Spare seedling trays ride on a ladder-shaped carrier beside the machine's uprights. Two level arms, one on each upright, hold the lower carrier. That makes 600 arms a year.

The uprights are round steel posts, 20 mm in diameter, 670 mm apart. Measured out from the post's surface, the carrier's two long bars cross on top of the arm at 165 and 455 mm. Nothing supports the arm's outer end, and people walk past it.

A full tray weighs 40 N and the carrier 14 N. If the tray is pushed to one end, one arm takes about 43 N in all, centred between the bars. Allow three times that for jolts on rough ground. The rack stands in rain and sun all season.

This is a plain cantilever, so I use round tube of S235, 16 mm outside and 12 mm inside, sawn to length and welded to the post.

Cut square, the end at the post would touch the round post only at top and bottom. At the tube's sides it would stand 10 - √(10² - 8²) = 4 mm off, too wide a gap for a sound weld on a 2 mm wall. So the tube is sawn 469 mm long and this end is notched to the post's 10 mm radius, 4 mm deep; that leaves 465 mm from the post's surface to the outer end.

The load sits midway between the bars, 310 mm out: 43 x 310 = 13.3 N m at the weld. The tube's section modulus is 275 mm³, which gives 48 MPa standing and 145 MPa with the jolts, below the steel's 235 MPa. A 13 x 1.5 mm tube would be lighter, but with 140 mm³ it would reach 285 MPa and bend.

The arm ends 465 mm from the post's surface, just 10 mm past the outer bar's centre. That is room for the weld all round the bar, without a stub for people to catch on. The outer end is cut square, and its 12 mm bore takes a standard plastic plug against water and sharp edges.

CAD program (build123d, mm):

```python
"""Long rack arm."""

from build123d import *

O = (0, 0)
RAIL_X = 190
POST_D = 20
RACK_TUBE_D = 16
LADDERS = [(130, 822), (-10, 975)]
LADDER_W = 290


def disc(d, p=O):
    return Face(Wire.make_circle(d / 2, Plane((*p, 0))))


def pierced(face, *openings):
    """The face less round holes (x, y, d) and windows."""
    return face.cut(*(o if isinstance(o, Face) else disc(o[2], o[:2]) for o in openings)).faces()[0] if openings else face


def pad(face, z0, z1, mode=Mode.ADD, taper=0):
    """Extrudes a sketch between two heights, in the part being built."""
    extrude(Pos(Z=z0) * face, z1 - z0, dir=(0, 0, 1), mode=mode, taper=taper)


def plate(t, face, *openings):
    with BuildPart() as piece:
        pad(pierced(face, *openings), 0, t)
    return piece.part


def ring(outside, bore, length):
    return plate(length, disc(outside), *([(0, 0, bore)] if bore else []))


ladder = LADDERS[0]

# The post's surface is at z = 0; the tube is drawn from the post's axis, and the post's round cut out of it as the notch
with BuildPart() as piece:
    add(Pos(Z=-POST_D / 2) * ring(RACK_TUBE_D, RACK_TUBE_D - 4, POST_D / 2 + ladder[0] + LADDER_W / 2 + RAIL_X))
    with Locations(Pos(Z=-POST_D / 2) * Rot(X=90)):
        Cylinder(POST_D / 2, 2 * RACK_TUBE_D, mode=Mode.SUBTRACT)

result = piece.part
```
